The rear of a sealed switchgear tank is closed by a flat steel hatch, 4 mm thick. Changes in air pressure make it bulge in and out. Two upright stiffeners on its inner face are to hold it flat.
- They stand 140 mm to either side of the hatch's middle, centred in height.
- The hatch goes into place straight from behind, over a frame opening 592 mm wide and 318 mm high. The stiffeners must pass through this opening.
- Up to 40 mm of depth is free inside the hatch.
- A relief device opens at 0.5 bar. Until then each stiffener answers for a strip 218 mm wide: 0.05 N/mm² × 218 × 318 = 3.5 kN, spread over its length.
- Dry air inside, -40 to +40 °C.
- 1,600 pieces a year.

A flat bar on edge gives much stiffness for little weight. The strip of hatch that belongs to one rib has a second moment of 218 × 4³ / 12 = 1,160 mm⁴. A rib 4 mm thick and 25 mm high adds 4 × 25³ / 12 = 5,200 mm⁴ even when counted alone, and more once it is welded to the sheet.

It is 310 mm long, so it enters the 318 mm opening with 4 mm to spare at each end. The full height is kept over the middle 200 mm, where the bending is greatest. From there the edge slopes down to 8 mm at the ends, near the hatch's support, where little bending is left. A radius of 25 mm softens each change of slope.

The piece is flat, so the laser cuts it from mild steel S235 without a tool of its own. It is welded to the hatch and coated.

CAD program (build123d, mm):

```python
"""Hatch rib. Welded on edge inside the hatch, against the swing of the air's pressure with the weather.
It stands upright there, but is drawn lying along x; the origin is the middle of the edge that is welded to the hatch."""

from math import dist
from build123d import *

def symmetric(half):
    """An outline from its right half."""
    return [*half, *[(-u, *rest) for u, *rest in half[::-1]]]


WALL = 4
HATCH_RIB = (310, 25)
HATCH_RIB_END = 8


def outline(points, plane=Plane.XY):
    """A closed sketch through (u, v) or (u, v, corner radius)."""
    flat = list(dict.fromkeys(p[:2] for p in points))
    if sum(a[0] * b[1] - a[1] * b[0] for a, b in zip(flat, flat[1:] + flat[:1])) < 0:
        flat.reverse()
    with BuildSketch() as sketch:
        Polygon(*flat, align=None)
        for radius in sorted({p[2] for p in points if len(p) > 2}):
            fillet([v for v in sketch.vertices() if any(p[2:] == (radius,) and dist(p[:2], (v.X, v.Y)) < 1e-4 for p in points)], radius)
    return plane * sketch.sketch


length, height = HATCH_RIB
half = [(length / 2, 0), (length / 2, HATCH_RIB_END), (length / 2 - 2 * height, height, height)]
with BuildPart() as rib:
    extrude(outline(symmetric(half)), WALL / 2, both=True)

result = rib.part
```
